A cabinet door must stop at 120° instead of hitting its neighbour. A link below the door does it: one end turns on the door, the other slides along a slot in the sill.

Datum: the door's hinge axis, with the door shut.
- Link's pin on the door: 300 mm from the axis, toward the free edge.
- The slot runs parallel to the shut door, 5 mm behind the axis. Its stop end holds the sliding pin 214 mm from the axis; the far end lets it reach 755 mm.
- Both pins are grooved pins, 8 mm across. One points up, one down, and the link alone holds them upright.
- The gap between door and sill is 10 mm high. Shut, the link must be hidden within the cabinet's front 32 mm; the axis lies 13 mm behind the front face.
- Somebody pushes the open door with 150 N, 800 mm from the axis.
- 40 a year.

The stop decides the length. At 120° the door's pin stands 150 mm beyond the axis and 260 mm in front of it. From there to the slot's stop end is √(364² + 265²) = 450 mm, so that is the distance between the holes. With the door shut, the sliding pin then lies 750 mm from the axis, inside the slot.

The link is a flat bar of S235, laser-cut, 20 mm wide and 8 mm thick. Shut, it lies between about 3 and 28 mm behind the front face. Its thickness leaves 2 mm of the gap free and gives each pressed-in pin a seat as long as its diameter, which keeps it upright. The seats are drilled to 8 mm, since a laser-cut hole is too rough for a press fit.

The push makes 120 N m. The link pulls on a lever of 122 mm, so it bears about 1 kN: 10 MPa beside a hole. The pins pull from opposite faces, at the sill about 7 mm below the bar's mid-plane. These 7 N m bend a section of 12 × 8²/6 = 128 mm³ and add about 55 MPa. The sum of 65 MPa is far below the 235 MPa at which S235 yields. Round ends turn without catching.

CAD program (CadQuery, mm):

```python
"""Door stay.

The origin is the centre of the door pin's hole at the link's underside, not the
door's hinge axis; x runs to the sliding pin, z up.
"""

import cadquery as cq

STAY_LENGTH = 450
STAY_BAR = (20, 8)
STAY_PIN_D = 8

STAY_EYES = [(0, 0), (STAY_LENGTH, 0)]


def make_door_stay():
    return (
        cq.Workplane("XY")
        .center(STAY_LENGTH / 2, 0)
        .slot2D(STAY_LENGTH + STAY_BAR[0], STAY_BAR[0])
        .extrude(STAY_BAR[1])
        .cut(
            cq.Workplane("XY")
            .pushPoints(STAY_EYES)
            .circle(STAY_PIN_D / 2)
            .extrude(STAY_BAR[1])
        )
    )


result = make_door_stay()
```
